A vehicle's drive wheel is pressed to the floor by coil springs, each round a fixed upright post of 20 mm. A bearing housing slides on the post, and this part passes the spring's force to the housing's upper end. Heights count from that end face, which has a recess 32 mm across and 3 deep round the post. The spring is 40 mm outside, of 4 mm wire, and pushes with up to 310 N. A rubber stop sleeve, 28 mm outside, is fixed on the post with its lower end at 24 mm; the part must meet it when the housing has risen 10 mm. In the worst case that stop passes 2,200 N. The place is indoors and dusty, and 80 are needed a year.

Everything about this part is round and on one axis, so I turn it from 6061 bar. A spigot of 32.06 mm presses into the 32 mm recess. It is 2.5 mm long, so it cannot touch bottom before the flange sits on the housing. The flange is 41 mm across and 4 thick, and carries the whole 40 mm spring.

Above it a peg of 31 mm enters the spring, which is 32 inside, and keeps it off the post. The peg ends at 14 mm, exactly where the stop sleeve arrives after 10 mm of travel. Its flat top is 29 mm across and covers the sleeve. With the bore taken off, 2,200 N presses on about 270 mm², or 8 MPa, which aluminium bears easily.

The bore is 21 mm. That leaves 0.5 mm all round the post, so only the bearing guides.

CAD program (build123d, mm):

```python
"""Spring seat. Its spigot is pressed into the end of the linear bearing's housing."""

from functools import cache
from build123d import *

POST_D = 20
LINEAR_BORE = 32
LINEAR_SUNK = 3
SPRING_D = 40
SPRING_WIRE = 4
SEAT_T = 4
SEAT_H = 14


def outline(points, plane=Plane.XY):
    """A sketch through the points; a third number rounds that corner."""
    with BuildSketch(plane) as sketch:
        Polygon(*[p[:2] for p in points], align=None)
        for x, y, r in (p for p in points if len(p) == 3):
            fillet(sketch.vertices().sort_by_distance((x, y, 0))[0], r)
    return sketch.sketch


@cache
def turned(*profile):
    """A solid of revolution about z through the points (radius, z)."""
    with BuildPart() as part:
        revolve(outline(profile, Plane.XZ), Axis.Z)
    return part.part


SPRING_PEG = SPRING_D / 2 - SPRING_WIRE - 0.5

ri, r = POST_D / 2 + 0.5, LINEAR_BORE / 2 + 0.03

result = turned((ri, 0.5 - LINEAR_SUNK), (r - 0.5, 0.5 - LINEAR_SUNK), (r, 1 - LINEAR_SUNK), (r, 0), (20.5, 0), (20.5, SEAT_T), (SPRING_PEG, SEAT_T),
              (SPRING_PEG, SEAT_H - 1), (SPRING_PEG - 1, SEAT_H), (ri, SEAT_H))
```
